Keep dirt out of a Type 2 test plug between jobs, with something that can't be lost. Take the centre of the contact face as datum, in mm, z back toward the handle and x toward the flat of the D-shaped contact block. The block is 50.7 across at the face and 51.6 at its shoulder, at z=33.5; the flat lies 18.6 from the centre. The cover should hold by itself and come off with one gloved hand. On the cable's sleeve there is a free groove, 25 across its floor and 3 wide, with shoulders of about 29.5. Its centre is at x=−94, z=195, and its axis leans 40° from z, toward −x. The cover has to hang from there while the plug is in use. Outdoors, all year.

Cover, strap and anchor become one EPDM moulding, so there is nothing to join and nothing to lose.

The cup holds by friction. Its inside is 0.9 mm smaller across than the block and follows the block's taper, so the rubber is stretched about 1.8% along its whole grip. The last 3 mm flare out as a lead-in. Inside, 5 mm stays free in front of the contact face.

A tab, 3 mm thick, stands out 20 mm on the flat's side and gives a gloved hand something to pull.

The strap leaves on the other side. It is 7 × 3 mm and about 265 mm long, and is moulded in the curve in which it hangs, so it doesn't pull at the cap when that is on. The curve lies in one plane, where the mould can part.

It ends in an eye with a 26 mm hole that sits loosely in the groove. To get there it stretches 13% over the 29.5 mm shoulder.

CAD program (CadQuery, mm):

```python
"""Dust cap. z = 0 is the outside of its floor, 8 mm in front of the contact face, so each z here is 8 more than in the brief."""

import cadquery as cq

FACE_Z = 8
BLOCK_H = 33.5
FACE_D = 50.7
FOOT_D = 51.6
FLAT = 18.6
SHOULDER_Z = FACE_Z + BLOCK_H
CAP_H, CAP_WALL, STRAP_W, STRAP_T = 41, 2.2, 7, 3
STRAP_PATH = [(-75, STRAP_T / 2), (-98.5, 7), (-115.5, 29), (-124.5, 72), (-126, 115), (-122, 158), (-116, 177)]
TAIL = cq.Plane(cq.Location((0, 0, 91), (0, -40, 0)))
EYE_S = 146
EYE_D = 25
CAP_GRIP = 0.9


def tail(x, z):
    point = TAIL.toWorldCoords((x, 0, z))
    return (point.x, point.z)


def dee(grow=0):
    """The Type 2 outline at the block's foot, grown all round. The drafted flat has its size at mid height."""
    return (
        cq.Sketch()
        .circle(FOOT_D / 2 + grow)
        .push([(FLAT + (FOOT_D - FACE_D) / 4 + grow + 10, 0)])
        .rect(20, 70, mode="s")
        .reset()
        .vertices(">X")
        .fillet(11 + grow)
    )


def cap_room():
    """The cap's inside grips the contact block, a little under its size."""
    shoulder = cq.Plane(origin=(0, 0, SHOULDER_Z), xDir=(1, 0, 0), normal=(0, 0, -1))
    room = cq.Workplane(shoulder).placeSketch(dee(-CAP_GRIP / 2)).extrude(SHOULDER_Z - STRAP_T, taper=0.75)
    lead_in = cq.Workplane(shoulder).placeSketch(dee(0.8)).extrude(4, taper=20)
    return room.union(lead_in)


tab = (
    cq.Workplane("XY")
    .polyline([(15, -13), (41, -7.5), (41, 7.5), (15, 13)])
    .close()
    .extrude(STRAP_T)
    .edges("|Z and >X")
    .fillet(4)
)
strap_root = cq.Workplane("XY").moveTo(STRAP_PATH[0][0] / 2, 0).rect(-STRAP_PATH[0][0], STRAP_W).extrude(STRAP_T)
base = (
    cq.Workplane("XY")
    .placeSketch(dee(CAP_WALL + 1))
    .extrude(STRAP_T)
    .union(tab)
    .union(strap_root)
    .edges("|Z")
    .edges(cq.selectors.BoxSelector((-35, -5, -1), (-20, 5, STRAP_T + 1)))
    .fillet(12)
)

# the strap is moulded in its hanging curve
path = cq.Workplane("XZ").spline(
    STRAP_PATH + [tail(-18.5, EYE_S)],
    tangents=[(-1, 0), (TAIL.xDir.x, TAIL.xDir.z)],
    scale=False,
)
strap = (
    cq.Workplane("YZ", origin=(STRAP_PATH[0][0], 0, STRAP_T / 2))
    .rect(STRAP_W, STRAP_T)
    .sweep(path)
)

# the pip below the eye
pip_at = path.val().positionAt(0.945)
pip = cq.Workplane(cq.Plane(cq.Location(pip_at.toTuple(), (0, -60, 0)))).circle(1.5).extrude(STRAP_T)

eye_outline = (
    cq.Sketch()
    .push([(1.5, 0)])
    .circle(19.5)
    .reset()
    .push([(-18.5 / 2, 0)])
    .rect(18.5, STRAP_W)
    .reset()
    .circle(EYE_D / 2 + 0.5, mode="s")
    .clean()
)
eye = cq.Workplane(TAIL).workplane(offset=EYE_S - STRAP_T / 2).placeSketch(eye_outline).extrude(STRAP_T)

result = (
    cq.Workplane("XY")
    .placeSketch(dee(CAP_WALL))
    .extrude(CAP_H)
    .union(base)
    .cut(cap_room())
    .union(strap)
    .union(pip)
    .union(eye)
)
```
